Two of these carry the six pallet rollers of a lifting deck, one at each end of the rollers. 80 a year.

Positions are from the deck's middle, heights above the floor with the deck down.
- Fixed roller axles, 25 mm in diameter, lie 265 mm high at ±87.3, ±261.9 and ±436.6 mm. Each must lift out upward and is held by a vertical M6 screw through its end.
- Two lifting arms support the part from below, at ±255 to ±275 mm, 190 mm high.
- A pallet guide of 3 mm sheet rests on it, underside 325 mm high, with M5 screws at ±175, ±350 and ±480 mm.
- Cross members join it at ±520 mm, from 190 to 284 mm high.
- A chain guard needs M6 threads at 345 and 443 mm, 202 mm high.
- Beyond ±500 mm, nothing may rise above 290 mm.
- Worst load: 5.2 kN on an end axle.

All the features lie in one plane, so this is a 10 mm S235 plate, laser-cut, tapped and welded into the deck. It is 1,120 mm long and rests on the arms at 190 mm, with a keel that reaches down to 155 mm beside them.

Each axle sits in an open slot 25.2 mm wide with a round bottom and a flared mouth. An M6 thread below the seat takes the holding screw, so a roller comes out without spreading the frame. Six lugs rise beside the slots to carry the guide. Past ±500 mm the top drops to 284 mm. Both plates have the chain guard's threads, so one drawing serves.

The tight spot is the slot above each arm. Only 62.5 mm of height remains there above the arm, and the load 175 mm further out gives 0.9 kN m. Without the keel, a solid section would see 140 MPa. Beside the threaded hole it would reach about 230 MPa, which is yield, though the whole section would carry 1.9 times the load. But each pallet that rolls on or off can repeat it. At 230 MPa, drilled steel may crack after some 120,000 passes, and the slot's curve shortens that. At 100 pallets a day, on and off, that is 600 days at best.

The next slot inward would be weak too. With one end axle loaded, two thirds of the bending is left there, which would make 150 MPa beside the hole, good for some 400,000 passes at best.

So the keel runs below the four inner slots, 630 mm long and 35 mm deep, cut in one with the plate. It has a 21 mm notch for each arm. The notch's upright edges are bevelled and welded to the arm through their full thickness, so that the keel's pressure passes through the arm.

The keel brings the stress down to about 82 MPa beside the holes above the arms, and 55 MPa beside the next ones. At 82 MPa, drilled steel is good for some 2,600,000 passes at best. The welds at the notches see up to 68 MPa, which such a joint bears about 2,000,000 times, or for 10,000 days. The slot's curve still shortens the life beside the holes. This needs a load test, with the load put on and taken off many times and a search for cracks beside the four holes and in the welds at the notches.

The model, in build123d:

```python
"""Deck side."""

from math import acos, sin, tan
from build123d import *

SIDES = (-1, 1)
AFT = (0, 1, 0)
PLAN = Plane.XY
END = Plane.XZ
PITCH = {3: 0.5, 4: 0.7, 5: 0.8, 6: 1, 8: 1.25, 10: 1.5, 12: 1.75}
SKIN = 3
PLATE = 10
CHAIN_PITCH = 15.875
ROLLER_LINKS = 11
ROLLER_PITCH = ROLLER_LINKS * CHAIN_PITCH
ROLLERS_X = [(k - 2.5) * ROLLER_PITCH for k in range(6)]
ROLLER_Z = 265
ROLLER_AXLE = 25
DECK_LOW = 190
DECK_HALF = 560
KEEL_HALF, KEEL_LOW = 315, 155  # clear of the chain guard beside it and the deck's cable below
ARM_MID, ARM_NOTCH = 265, 21  # the arms are 20 thick
GUIDE_TOP = 328
GUIDE_SCREWS_X = [s * x for s in SIDES for x in (175, 350, 480)]
FLARE_X = 500
TIE_TOP = 284
CHAIN_GUARD_SCREWS = [(345, 202), (443, 202)]


def eased(corners):
    """For each corner (u, v), (u, v, radius) or (u, v, -chamfer): where its edge ends, the middle of its arc, and where the next edge starts."""
    points = [Vector(*c[:2]) for c in corners]
    for k, corner in enumerate(corners):
        here, size = points[k], corner[2] if len(corner) > 2 else 0
        back, on = (points[k - 1] - here).normalized(), (points[(k + 1) % len(points)] - here).normalized()
        if size > 0:
            half = acos(back.dot(on)) / 2
            yield here + back * (size / tan(half)), here + (back + on).normalized() * (size / sin(half) - size), here + on * (size / tan(half))
        else:
            yield here - back * size, None, here - on * size


def outline(*corners):
    """A face through corners, rounded or chamfered as they say."""
    bits, edges = list(eased(corners)), []
    for (start, middle, end), following in zip(bits, bits[1:] + bits[:1]):
        if middle is not None:
            edges.append(Edge.make_three_point_arc(start, middle, end))
        edges += [Edge.make_line(a, b) for a, b in ((start, start if middle is not None else end), (end, following[0])) if (b - a).length > 1e-6]
    return Face(Wire(edges))


def window(u0, u1, v0, v1, radius=0):
    return outline((u0, v0, radius), (u1, v0, radius), (u1, v1, radius), (u0, v1, radius))


def normal(plane):
    return Vector(AFT) if plane is END else plane.z_dir


def spots(plane, level, points):
    """Points of a plane, at a level along x, y or z (along its normal, if it is slanted)."""
    return [plane.from_local_coords(tuple(p)) + normal(plane) * level for p in points]


def prism(face, plane, start, end, mode=Mode.ADD):
    extrude(Pos(normal(plane) * min(start, end)) * (plane * face), abs(end - start), dir=normal(plane), mode=mode)


def pocket(face, plane, start, end):
    prism(face, plane, start, end, Mode.SUBTRACT)


def bosses(points, d, plane, start, end, mode=Mode.ADD):
    with Locations(*[Plane(p, z_dir=normal(plane)) for p in spots(plane, (start + end) / 2, points)]):
        Cylinder(d / 2, abs(end - start), mode=mode)


def holes(points, d, plane, start, end):
    bosses(points, d, plane, start, end, Mode.SUBTRACT)


def tapped(points, d, plane, start, end):
    """Blind threads from start to end, with the tap drill three pitches deeper."""
    holes(points, d, plane, start, end)
    holes(points, round(d - PITCH[d] + 0.001, 1), plane, end, end + 3 * PITCH[d] * (1 if end > start else -1))


top, seat, slot = ROLLER_Z + 35, ROLLER_Z - ROLLER_AXLE / 2, ROLLER_AXLE / 2 + 0.1
with BuildPart() as side:
    # the keel stiffens the four inner slots; its notches are welded through to the arms
    prism(outline((-DECK_HALF, DECK_LOW), (-KEEL_HALF, DECK_LOW, 5), (-KEEL_HALF, KEEL_LOW), (KEEL_HALF, KEEL_LOW), (KEEL_HALF, DECK_LOW, 5), (DECK_HALF, DECK_LOW),
                  (DECK_HALF, TIE_TOP), (-DECK_HALF, TIE_TOP)), END, 0, PLATE)
    for s in SIDES:
        pocket(Pos(s * ARM_MID, 0) * window(-ARM_NOTCH / 2, ARM_NOTCH / 2, KEEL_LOW, DECK_LOW), END, 0, PLATE)
    prism(window(-FLARE_X, FLARE_X, TIE_TOP, top), END, 0, PLATE)
    for x in GUIDE_SCREWS_X:
        prism(outline((x - 20, top), (x + 20, top), (x + 20, GUIDE_TOP - SKIN, 3), (x - 20, GUIDE_TOP - SKIN, 3)), END, 0, PLATE)
    for x in ROLLERS_X:
        pocket(Pos(x, 0) * outline((-slot, seat, slot), (slot, seat, slot), (slot, top - 3), (slot + 3, top), (-slot - 3, top), (-slot, top - 3)), END, 0, PLATE)
    tapped([(x, PLATE / 2) for x in ROLLERS_X], 6, PLAN, seat + 1, seat - 14)
    holes(CHAIN_GUARD_SCREWS, 6, END, 0, PLATE)
    tapped([(x, PLATE / 2) for x in GUIDE_SCREWS_X], 5, PLAN, GUIDE_TOP - SKIN, GUIDE_TOP - SKIN - 12)

result = side.part
```
